Behind a robot's tool face sit a force sensor and its circuit board. This part carries them on the last wrist joint.

Heights in mm from the wrist seam:
- Wrist: a clamp with 30° flanks on a lip of Ø47.2, 1.3 thick at its rim, neck Ø44. Shoulder Ø63 at 3.3 for a sealing ring. The wrist has eleven teeth, 30° apart, 0.6 high with 30° flanks, and at 0° a lug 3.4 wide, 2.5 high. Its spigot, Ø39.8, reaches 2 into this part as a guide.
- Sensor disc: Ø58.96 × 6, seated at 22, free inside Ø47. Six M2.5 screws on Ø52.6, from 30° every 60°; a 2.5 mm dowel on that circle at 180°.
- Board: Ø38, at 14.4 to 16, fitted from the wrist side.
- Tool flange: enters from the far end with an O-ring for a Ø59 bore; its rim starts at 35.75.
- Connector: M8 × 0.5, hexagon 10 with O-ring, at 0°, height 11.
- Emergency stop: 30 N m.
- IP54; 2,500 a year.

Everything but the connector lies round one axis, so the part is turned from 6061-T6 tube, Ø63 outside and 35 mm long. That leaves 0.75 mm of air before the tool flange, which must move freely for the sensor to work.

The bore has three steps. Ø40 at the wrist takes the spigot and lets the Ø38 board in. Ø47 gives board and wires room and leaves a land on which the sensor's ring rests. Ø59 centres the disc and forms the O-ring's sealing face; its 2 mm wall carries no tool load.

Six tapped holes and a pressed dowel fix the sensor's position. The connector needs a flat for its O-ring, so one is milled 30 mm from the axis. Behind it 6.5 mm of wall takes the thread.

At the wrist, V seats 0.8 mm deep meet the teeth on their flanks only. The neck, Ø44 over Ø40, bears 30,000 / 2,650 = 11 N/mm².

The model, in CadQuery:

```python
"""Sensor housing."""

import math

import cadquery as cq

DOWEL, DOWEL_L, PRESS = 2.5, 8, 0.02  # a pressed dowel's hole is reamed this much under size
EDGE = 0.5  # lead-in chamfer
BREAK = 0.3  # on cut edges that a hand or a flat ring meets
FLANK = math.tan(math.radians(30))  # clamp faces and face teeth
TEETH = 12
LUG_SLOT = 4  # a tall lug stands for the first tooth and sets the zero: beside its slot it keeps the lips too far apart for the clamp
TOOTH_RELIEF = 0.2  # at the tips and between the lands, so that the teeth seat on their flanks without play

# round sizes are radii; z runs from the seam
R = 31.5  # housing
GAP = 3.3  # from a seam to the shoulder beside it
LIP = 23.6  # clamped flange, as are neck, land, tooth and mouth
NECK = 22
LAND = 1.3
TOOTH = 0.6
MOUTH = 20
ROOT = LAND + (LIP - NECK) * FLANK
LUG_SLOT_H = GAP - 0.8 + 0.3

FLANGE_BODY = 35
SENSOR_Z = 22
SENSOR_R = 29.5
SENSOR_RING = 23.5
SENSOR_CIRCLE = 26.3
SOCKET_Z = 11
SOCKET_SEAT = 30
SOCKET_FLAT = (5, 21)
SENSOR_THREAD = 8
DOWEL_DEPTH = DOWEL_L / 2 + 1


def face_teeth():
    """The seats for a seam's teeth, and the slot for its lug."""
    deep = TOOTH + TOOTH_RELIEF
    wide = deep / FLANK
    length = LIP - MOUTH + 2
    seat = (
        cq.Workplane("YZ", origin=(MOUTH - 1, 0, 0))
        .polyline([(-wide, 0), (wide, 0), (0, deep)])
        .close()
        .extrude(length)
    )
    teeth = (
        cq.Workplane("XY")
        .box(length, LUG_SLOT, LUG_SLOT_H, centered=(False, True, False))
        .translate((MOUTH - 1, 0, 0))
    )
    for k in range(1, TEETH):
        teeth = teeth.union(seat.rotate((0, 0, 0), (0, 0, 1), 360 * k / TEETH))
    return teeth


def make_flange_housing():
    outside = [
        (LIP, 0), (LIP, LAND), (NECK, ROOT), (NECK, GAP),
        (R - BREAK, GAP), (R, GAP + BREAK),
        (R, FLANGE_BODY - BREAK), (R - BREAK, FLANGE_BODY),
    ]
    inside = [
        (MOUTH + EDGE, 0), (MOUTH, EDGE), (MOUTH, 6), (SENSOR_RING, 6),
        (SENSOR_RING, SENSOR_Z), (SENSOR_R, SENSOR_Z),
        (SENSOR_R, FLANGE_BODY - 0.8), (SENSOR_R + EDGE, FLANGE_BODY),
    ]
    socket_flat = (
        cq.Workplane("XY")
        .box(5, 30, SOCKET_FLAT[1] - SOCKET_FLAT[0], centered=(False, True, False))
        .translate((SOCKET_SEAT, 0, SOCKET_FLAT[0]))
    )
    return (
        cq.Workplane("XZ")
        .polyline(outside + inside[::-1])
        .close()
        .revolve(360, (0, 0, 0), (0, 1, 0))
        # sensor screws and the ring's dowel
        .copyWorkplane(cq.Workplane("XY", origin=(0, 0, SENSOR_Z)))
        .polarArray(SENSOR_CIRCLE, 30, 360, 6)
        .hole(2.5, SENSOR_THREAD)
        .copyWorkplane(cq.Workplane("XY", origin=(0, 0, SENSOR_Z)))
        .pushPoints([(-SENSOR_CIRCLE, 0)])
        .hole(DOWEL - PRESS, DOWEL_DEPTH)
        # socket
        .cut(socket_flat)
        .copyWorkplane(cq.Workplane("YZ", origin=(SOCKET_SEAT, 0, SOCKET_Z)))
        .pushPoints([(0, 0)])
        .hole(8, 9)
        .cut(face_teeth())
    )


result = make_flange_housing()
```
